- Sits in the inner end of each tubular arm of a drone. It keeps the hose and leads apart and off the cut metal edge.
- Tube: 40 mm outside, 37 mm bore, cut square. With this part fitted, the tube is laid in a 40 mm split socket that ends flush with it.
- Passing through every arm: one 8 mm spray hose, one twisted supply pair about 9 mm across, one twisted data pair about 2 mm across.
- Rear arms also carry two 1.13 mm aerial leads. One part must serve all four arms.
- The supply and data pairs are threaded with a bare end, the aerial leads one after the other with their U.FL plugs on, about 3 mm across.
- Vibration from the rotor; damp and traces of pesticide. It need not hold pressure.
- 24,000 a year.

Rubber answers both needs here: it grips a plain bore without a fastener, and it can't chafe a lead. I choose EPDM for damp and weather.

The plug is 37.7 mm across for a 37 mm bore, so it holds by its own squeeze over 6.5 mm, then tapers to lead in. It is hollow behind a 4 mm web, so the skirt gives way as it is pushed home. A 3 mm flange stops it on the tube's end. At 39.4 mm across, it stays inside the tube's outline and can't catch in the socket.

Hose and supply pair, the two thick ones, sit on opposite sides, in holes of 8 and 9.2 mm with 9.9 mm of rubber between them. Between them the data pair has a 1.9 mm hole near one edge, and the aerial leads lie loosely in a 4.5 mm hole near the opposite edge.

That hole stays empty in the front arms, so the part guides but doesn't seal. It is compression moulded.

The part in build123d (millimetres):

```python
"""Arm gland."""

import math
from build123d import *

ARM_D, ARM_WALL = 40, 1.5
HOSE_D = 8
ADD = Mode.ADD
CUT = Mode.SUBTRACT
CENTRE = [(0, 0)]


def outline(points, r=0):
    """A closed sketch through the points, with corners of radius r."""
    with BuildSketch(mode=Mode.PRIVATE) as sketch:
        with BuildLine():
            Polyline(*points, close=True)
        make_face()
        if r:
            fillet(sketch.vertices(), r)
    return sketch.face()


def post(d, z0, z1, at=CENTRE, draft=0, mode=ADD, on=Plane.XY):
    """Round bosses, d across at z0; draft narrows them toward z1."""
    h = abs(z1 - z0)
    feet = [Plane(on.from_local_coords((x, y, z0)), on.x_dir, on.z_dir * math.copysign(1, z1 - z0)) for x, y in at]
    add([Solid.make_cone(d / 2, d / 2 - h * math.tan(math.radians(draft)), h, f) if draft else Solid.make_cylinder(d / 2, h, f) for f in feet], mode=mode)


def hole(d, z0, z1, at=CENTRE, draft=0, on=Plane.XY):
    post(d, z0, z1, at, draft, CUT, on)


def turned(profile, mode=ADD, on=Plane.XY):
    """Revolves a profile of (r, z) about the plane's normal."""
    return revolve(on * (Plane.XZ * outline(profile)), Axis(on.origin, on.z_dir), mode=mode)


GLAND = {"hose": (HOSE_D, (9.5, 0)), "supply": (9.2, (-9, 0)), "can": (1.9, (0, -11)), "aerials": (4.5, (0, 11))}

with BuildPart() as gland:
    bore = ARM_D / 2 - ARM_WALL
    turned([(0, -3), (ARM_D / 2 - 0.3, -3), (ARM_D / 2 - 0.3, 0), (bore + 0.35, 0), (bore + 0.35, 6.5), (bore - 1, 8), (bore - 3, 8), (bore - 3.3, 1), (0, 1)], on=Plane.YZ)
    for d, at in GLAND.values():
        hole(d, -4, 2, [at], on=Plane.YZ)

result = gland.part
```
